- Datum: centre of the lower stop face with the piston down; Z up, mm.
- It drives a gripper's rod both ways with air at up to 8 bar.
- Cylinder: oval, 38 × 23, turned −6°, flat top at Z 22.5. Stroke 10, stopped by the cylinder's ends.
- Floor below: flat, with a central hole 8.8 wide at its mouth.
- Air enters at the side: at Z 2.6 below the seal, and at Z 20.4 above.
- Rod: 7.97 diameter, ends at Z 6, with flats 5.98 across on its last 2 mm and an M4 thread in its end. Pull 568 N; it must not turn in the piston. A bush guides it from Z −4.1 to Z −9.1.
- Side force on the piston up to 490 N.
- Magnetic switches in the front wall, at X 9.2 and at Z 7.2.
- 5 to 90 °C, greased. Annual need 1,500.

Bore depth less stroke fixes the height at 12.5 mm. The piston is milled from 7075 bar in two set-ups and hard anodised.

Metal must not rub the bore under 490 N of side force. A groove therefore takes a 1.5 mm PTFE guide strip, the rod's bush keeps the piston from tilting on it, and the land, 0.3 mm smaller than the bore all round, stays clear. The seal groove lies 1.7 mm inside the bore's outline and squeezes a 2 mm cord by 15%.

A 13 mm boss makes the stop face at each end: 608 N on 71.9 mm² is 8.5 MPa. Skirt and crown are set back 0.9 mm, so air spreads over the whole face from the side holes.

The rod's seat is round at its mouth and has two flats at its floor, which clock the piston. A groove in the seat takes a seal ring, which shuts the leak past the M4 screw. Two magnet holes lie at (9.2, −7.2) and opposite; the first magnet passes both switch positions.

The part in CadQuery (millimetres):

```python
"""Piston. Origin in the middle of the lower stop face"""

import cadquery as cq

EDGE = 0.3  # chamfer of the crown's top edge and of the mouths of the rod's and the screw's seats
STROKE = 10  # of each jaw, and of the piston
M4 = 4
CLEARANCE = {M4: 4.5}
SINK = 0.1  # the key seat's round lies this far inside the rod's seat
BORE_L = 38
BORE_W = 23
BORE_DEEP = 22.5
BORE_SKEW = -6
SLOT_X = 9.2
ROD_SIZE = 8
KEY_FLATS = 6
KEY_L = 2
PISTON_H = BORE_DEEP - STROKE
PISTON_PLAY = 0.3  # all round: the guide strip and the rod's bush keep the metal off the bore
BOSS_D, BOSS_H, CROWN_Z = 13, 0.5, 11.1  # the bosses are the stop faces at both ends of the stroke
SKIRT_IN, LAND_Z = 0.9, 3.5  # skirt and crown let the air pass
PISTON_GROOVE_W = 2.6
PISTON_GROOVE_IN = 1.7
PISTON_SEAL_Z = 5.7
STRIP_W = 2.5
STRIP_T = 1.5
STRIP_PLAY = 0.05
STRIP_Z = 9.1
STRIP_GROOVE_W, STRIP_GROOVE_IN = STRIP_W + 2 * STRIP_PLAY, STRIP_T + STRIP_PLAY
ROD_SEAT_DEEP, KEY_SEAT_R = 6, 1.3
SEAT_GROOVE_D = 9.5
SEAT_GROOVE_W = 1.5
SEAT_GROOVE_Z = 1.7
PISTON_SEAT_D = 8
PISTON_SEAT_DEEP = 4.3
MAGNET_H = 3
MAGNET_HOLE = 4.1
MAGNET_Y = -7.2
MAGNETS = [(way * SLOT_X, way * MAGNET_Y) for way in (1, -1)]  # one passes the crossing of the sensor slots


def oval(bottom, top, inside=0.0):
    """The bore's outline, or one that lies so far inside it, as a solid from bottom to top."""
    return (
        cq.Workplane("XY", origin=(0, 0, bottom))
        .slot2D(BORE_L - 2 * inside, BORE_W - 2 * inside, BORE_SKEW)
        .extrude(top - bottom)
    )


piston = oval(BOSS_H, CROWN_Z, SKIRT_IN).faces(">Z").edges().chamfer(EDGE)
piston = piston.union(oval(LAND_Z, STRIP_Z, PISTON_PLAY))
for z, width, inside in ((PISTON_SEAL_Z, PISTON_GROOVE_W, PISTON_GROOVE_IN), (STRIP_Z, STRIP_GROOVE_W, STRIP_GROOVE_IN)):
    bottom, top = z - width / 2, z + width / 2
    piston = piston.cut(oval(bottom, top).cut(oval(bottom, top, inside)))
piston = piston.union(cq.Workplane("XY").circle(BOSS_D / 2).extrude(PISTON_H))

# the rod's seat: round at its mouth, with two flats at its floor
rod_seat = cq.Workplane("XY").circle(ROD_SIZE / 2).extrude(ROD_SEAT_DEEP - KEY_L)
key_seat = (
    cq.Workplane("XY")
    .circle(ROD_SIZE / 2 - SINK)
    .extrude(ROD_SEAT_DEEP)
    .intersect(cq.Workplane("XY").rect(ROD_SIZE, KEY_FLATS).extrude(ROD_SEAT_DEEP))
    .edges("|Z")
    .edges(">Y or <Y")
    .fillet(KEY_SEAT_R)
)
seat_groove = (
    cq.Workplane("XY", origin=(0, 0, SEAT_GROOVE_Z - SEAT_GROOVE_W / 2))
    .circle(SEAT_GROOVE_D / 2)
    .extrude(SEAT_GROOVE_W)
)
piston = piston.cut(rod_seat).cut(key_seat).cut(seat_groove)

piston = (
    piston.faces(">Z")
    .workplane(origin=(0, 0, PISTON_H))
    .cboreHole(CLEARANCE[M4], PISTON_SEAT_D, PISTON_SEAT_DEEP)
)
for end in ("<Z", ">Z"):
    piston = piston.faces(end).edges(cq.selectors.RadiusNthSelector(0)).chamfer(EDGE)

magnet_holes = (
    cq.Workplane("XY", origin=(0, 0, BOSS_H))
    .pushPoints(MAGNETS)
    .circle(MAGNET_HOLE / 2)
    .extrude(MAGNET_H)
)
result = piston.cut(magnet_holes)
```
